When a welding head is tilted, its clamp lever must not be screwed tighter or looser, so a part is needed between the lever and the fixed pivot seat that turns with the head's journal. From the seat's outer end face, 17 mm across with a 10 mm bore, the journal stands out 1.8 mm; it is 9.92 mm in diameter with two flats 8 mm apart, and may move out another 0.4 mm as the clamp wears. On the other side a 12 mm washer with a 6.4 mm hole presses with 2 kN, and the journal must never touch it; 4,000 are needed a year, for dry, dusty workshops.

A hole with two flats makes the part follow the journal. It is 10.25 mm across the round and 8.25 mm across the flats, so it slips on by hand with little rotary play.

Thickness decides whether the clamp works. The journal can stand out 1.8 + 0.4 = 2.2 mm, so 2.5 mm sheet always leaves a gap and the lever presses on the seat. The outside is 18 mm, which covers the seat's whole end face.

The 12 mm washer bears on about 39 mm² round the hole, so 2 kN gives 51 MPa, low for S235. The flat outline is laser cut in one step, hole included, and zinc plated against rust.

The model, in CadQuery:

```python
"""Clamp washer."""

import cadquery as cq

SHEET = 2.5
JOURNAL_D = 10
SPIGOT_D = 18
JOURNAL_FLATS = 8
WASHER_PLAY = 0.25

hole = (
    cq.Workplane("XY")
    .circle((JOURNAL_D + WASHER_PLAY) / 2)
    .extrude(SHEET)
    .intersect(
        cq.Workplane("XY")
        .rect(JOURNAL_FLATS + WASHER_PLAY, SPIGOT_D)
        .extrude(SHEET)
    )
)
washer = cq.Workplane("XY").circle(SPIGOT_D / 2).extrude(SHEET).cut(hole)

result = washer
```
